The hinge bracket of a pole-mounted fuse cutout is a thin steel channel, bolted under the insulator by its web. Two like plates, one above and one below, are to stiffen this joint. Positions are from the insulator's axis.

- Stack, from the top: the insulator's steel end, plate, 3 mm copper strip, 2.5 mm web, plate, spring washers 14.8 mm across.
- Two M8 bolts, 9.5 mm before and behind the axis. Close holes in the web locate the bracket.
- Insulator's end: a hexagon reaching 18.5 mm forward.
- Bracket: 32 mm of flat web between its bends; cheeks 37 mm apart inside.
- Room: a rubber stop begins 35 mm in front; the web ends 44 mm behind.
- Load: a recoil of 2 kN upward on the cheeks, 137 mm in front, for some milliseconds.
- Rain, ice and sun for decades.
- 20,000 cutouts a year, so 40,000 plates.

The recoil comes in through the cheeks, but the bolts hold only the middle of the web. From a washer's edge to a cheek is 11 mm of 2.5 mm sheet, which would bend. A plate 32 mm wide covers all the flat between the bends and leaves only 2.5 mm.

Lengthwise it reaches 34 mm each way, just short of the rubber stop. This grips a longer piece of the cheeks, but the recoil's lever on the bracket stays at about 119 mm, from the hexagon's edge. To bear the bracket at 34 mm instead, the upper plate's end would have to take at least 2 kN × 146.5 / 43.5 = 6.7 kN, reckoned about the rear bolt. At 15.5 mm beyond the hexagon that is 104 Nm on a section of 133 mm³, or 780 MPa, and S235 yields at 235 MPa. The end springs back instead, and the bracket bears near the hexagon.

At 5 mm the plate is twice as thick as the web and so eight times as stiff for the same width. S235 is enough, as stiffness counts here and all steels have nearly the same. It is punched flat and hot-dip galvanised.

The two holes are 9 mm, since the web's own holes do the locating. The plate is symmetrical, so the same piece fits above and below, either way round.

The model, in CadQuery:

```python
"""Hinge plate."""

import cadquery as cq

CLEAR = {5: 5.5, 8: 9, 12: 14}
BOLT_U = (-9.5, 9.5)
PLATE_L, PLATE_T, PLATE_R = 68, 5, 3  # spread the bolts' grip out to the cheeks
LOWER_BUS_W = 32

result = (
    cq.Workplane("XY")
    .box(LOWER_BUS_W, PLATE_L, PLATE_T, centered=(True, True, False))
    .edges("|Z")
    .fillet(PLATE_R)
    .faces(">Z")
    .workplane()
    .pushPoints([(0, -u) for u in BOLT_U])
    .hole(CLEAR[8])
)
```
